- Side wall of the box that feeds air through a HEPA filter to an air shower's nozzles. On its other side is a cable shaft at room pressure.
- Datum: the box's lower front corner, x away from the chamber, z up.
- It meets a front sheet at x 0, an outer shell at x 343.6, a deck at z 0 and another at z 1038.8. All are 1.2 mm DC01, welded together and then powder coated.
- The lower deck has upturned edges, reaching z 13.8, along the front sheet and the shell.
- A filter wall butts against the box side. Its 25 mm flange lies flat there from x 177.8 to 202.8.
- In the shaft, cable grommets begin 22.5 mm from the box side.
- Load: up to 815 Pa from the box.
- 600 a year.

With its corners sealed, this wall keeps the blower's pressure out of the cable shaft. It also ties four sheets together. It is a shallow tray of 1.2 mm DC01, laser cut and folded, so it welds to its neighbours and is coated with them.

All four flanges turn toward the shaft. The box side stays flat, and the filter wall's flange can lie on it anywhere. They are 15 mm high, enough of a lap for spot welds, and end 7.5 mm short of the grommets.

At the two lower corners the upright flanges are cut away for 15 mm. Without that they would stand on the deck's upturned edges and hold the tray off the deck.

These cuts go through the wall itself too. Beside the deck's upturned edges each leaves a slit 1.2 mm wide and 15 mm high, and the bend reliefs leave a 2.4 mm square hole at each upper corner. Left open, they would leak into the shaft through some 50 mm² in all, so the four corners are filled with silicone. This is done after coating, as powder doesn't stick to silicone, and before the filter goes in. It is gunned from inside the box, at the shell through the filter wall's opening, so the pressure pushes it into the gaps.

The sheet is thick enough even if the filter wall gave no support. A strip across the full 343.6 mm sees 0.000815 x 343.6² / 8 = 12 N mm per mm of width, which is 50 MPa in 1.2 mm sheet. DC01 yields at 140 MPa or more.

The model, in OpenSCAD:

```openscad
// Plenum side. The origin is the middle of its face toward the box: x toward the chamber, y up, z into the cable shaft.

$fn = 96;

SHEET = 1.2;  // cabinets, base, roof and wall panels
FOAM_GAP = 2.8;  // the wall panels' 4 mm foam gasket, squeezed by 30%
RIM = 15;  // spot-weld flanges
WIDTH = 1500;
CHAMBER = 800;  // wall to wall
CABINET_W = (WIDTH - CHAMBER) / 2;
FACE_X = SHEET + FOAM_GAP;  // face frame behind the wall panels
INNER_X0 = FACE_X + SHEET;
INNER_X1 = CABINET_W - SHEET;
DECK_Z = 600;
PLENUM_TOP_Z = 1640;
PLENUM_H = PLENUM_TOP_Z - DECK_Z - SHEET;
eps = 0.01;

// Quarter circle about c, from its lowest point to its rightmost
function bend(c, r) =
    let (n = $fn / 4)
    [for (i = [0:n]) c + r * [sin(90 * i / n), -cos(90 * i / n)]];

// Section of a folded flange: outer face on x = 0, underside on y = 0
module folded(h, t = SHEET) {
    centre = [-2 * t, 2 * t];
    inside = bend(centre, t);
    polygon(concat(
        [[-3 * t, 0]],
        bend(centre, 2 * t),
        [[0, h], [-t, h]],
        [for (i = [len(inside) - 1:-1:0]) inside[i]],
        [[-3 * t, t]]
    ));
}

// A flat with flanges folded up from its edges; w and l are measured over the outside
module pan(w, l, h, t = SHEET) {
    translate([-w / 2 + 2 * t, -l / 2 + 2 * t, 0])
        cube([w - 4 * t, l - 4 * t, t]);
    for (edge = [[0, l, w], [90, w, l], [180, l, w], [270, w, l]])
        rotate([0, 0, edge[0]])
            translate([0, edge[1] / 2, 0])
                rotate([90, 0, 90])
                    linear_extrude(edge[2] - 4 * t, center = true)
                        folded(h, t);
}

module plenum_side() {
    width = INNER_X1 - INNER_X0;
    difference() {
        pan(width, PLENUM_H, RIM);
        for (x = [-width / 2, width / 2])  // room for the deck's flanges; all four corners are filled with silicone after coating
            translate([x - 2 * SHEET, -PLENUM_H / 2 - RIM, -eps])
                cube([4 * SHEET, 2 * RIM, RIM + 2 * eps]);
    }
}

plenum_side();
```
